At the top of a gantry's hollow lifting ram, something must close the box and hold a removable cap. One per ram, 12 a year.

The ram is welded from plates; inside it measures 132 mm in x and 197 in y, from its axis as datum. It is pushed up through close-fitting roller guides before the cap goes on, so nothing may stand outside it or above its end.

The cap is 20 mm thick, with clearance holes for M12 at x = ±45, y = -20 and 70, and a 50 mm cable hole at x = 0, y = 25. It carries an arm on which a cable chain hangs: up to 150 N, 640 mm out in x.

The cap can only go on after the ram is through its guides, and until then nothing may stand outside the ram. So its threads have to sit inside the box.

I fill the opening with one plate, 132 x 197 mm, welded all round to the ram's walls with its top flush. It also keeps the end of the box square.

The chain makes 150 x 0.64 = 96 N m. Two screws on the pulled side share it over 90 mm: about 0.5 kN each, which is little for M12. The thickness of 20 mm gives well over one diameter of thread.

The 50 mm hole lines up with the cap's, so leads can drop straight into the ram. It is S235 plate, plasma-cut; holes are drilled and tapped after welding, so they keep their places.

The part in FreeCAD (millimetres):

```python
"""Ram head."""

import FreeCAD as App
import Part
from FreeCAD import Vector


def grid(xs, ys):
    return [(x, y) for x in xs for y in ys]


RAM_X, RAM_Y, SKIN_T, SKIN_IN = 150, 220, 6, 3  # a box welded in a jig from bars and plates, as the shop can't mill windows in so long a tube
BAR_T = 11.5  # both rail seats are ground parallel after welding
CAP = (250, 264, 20)
CAP_SCREWS = grid((-45, 45), (-20, 70))
CAP_HOLE = (25, 50)


def plate(size, *drillings):
    """A rectangular plate on z = 0 with through holes: (diameter, places), ..."""
    x, y, z = size
    piece = Part.makeBox(x, y, z, Vector(-x / 2, -y / 2, 0))
    for d, points in drillings:
        for px, py in points:
            piece = piece.cut(Part.makeCylinder(d / 2, z, Vector(px, py, 0)))
    return piece


SKIN_W, SKIN_X = RAM_Y - 2 * BAR_T, RAM_X / 2 - SKIN_IN

result = plate((2 * (SKIN_X - SKIN_T), SKIN_W, CAP[2]), (12, CAP_SCREWS), (CAP_HOLE[1], [(0, CAP_HOLE[0])]))
Part.show(result)
```
